Drops that fall from a washer's door collect in a gutter in the wall below it and should end up in a trough in front. Between the two lies a joint that must stay dry. The datum is the line where the gutter's floor meets the wall's front face. The floor runs 6 mm back from there, falls 12 degrees towards the face, and is flat for 86 mm of width, with its ends curving up. The trough's body touches the wall; its rim is 1.7 mm below the datum and 3 mm thick, and the opening beyond is 92 wide and 34 long. The shut door hangs 3.8 above the datum. There is no load but salt buffer, warm and standing. Provide for 120 a year.

A bridge over the joint is all that is needed, and the gutter's own slope can carry it. So this is a flat strip without a bend, laid on the floor and bedded in sealant.

It is 86 mm wide, the full flat of the gutter, and 9 long. About 3 mm lies on the floor. The rest reaches out at 12 degrees and ends 2.7 mm beyond the trough's rim, so drops fall clear of the joint. At the rim its underside is still about 1 mm up. A hanging drop can span that, so it is the slope that keeps water off the rim, by leading it to the tip. Whether a drop at the tip stays clear of the rim has yet to be tried with the buffer.

The sheet is only 0.5 mm thick, because its rear edge is a step that the water has to climb. At the gutter's curved ends, which the strip alone leaves open, water would run round that step and down into the joint. So when the strip is bedded, both ends are closed with a bead of the same sealant, from the strip's rear edge to the wall's face. The bead stands 1 mm above the strip, still more than 1 mm under the shut door, and turns the water onto it. It laps 2 mm over the strip, to keep that water off the side edges. Warm salt water stands on the strip, hence 316, laser cut and passivated. The corners are rounded by 1 mm.

The part in FreeCAD (millimetres):

```python
"""Drip lip. Bedded in sealant in the gutter under the door; it leads drips over the joint into the trough.
A bead of the same sealant, laid at fitting and not drawn here, closes the gutter's curved end on each side.
The origin is the high end of the gutter's floor, and x runs up along the floor to the rear: the brief's datum lies at x = -6.1, the strip's underside at z = 0."""

import FreeCAD as App
import Part
from FreeCAD import Vector

HINGE_X = 12
DOOR_FACE = -5
GASKET_T = 3
PAD_X = HINGE_X + DOOR_FACE
RECESS_DEEP = PAD_X + 2 / 3 * GASKET_T  # how deep the wall is cut behind the door, with room for the door's gasket, squeezed by a third
GUTTER_R = 3
DRIP_X = (-6, 3)
DRIP_T = 0.5
GUTTER_X = RECESS_DEEP - GUTTER_R
TROUGH_HALF = 46


half = TROUGH_HALF - GUTTER_R
lip = Part.makeBox(DRIP_X[1] - DRIP_X[0], 2 * half, DRIP_T, Vector(DRIP_X[0] - GUTTER_X, -half, 0))
lip = lip.makeFillet(1, [e for e in lip.Edges if abs(e.CenterOfMass.z - DRIP_T / 2) < 0.01])

result = lip
Part.show(result)
```
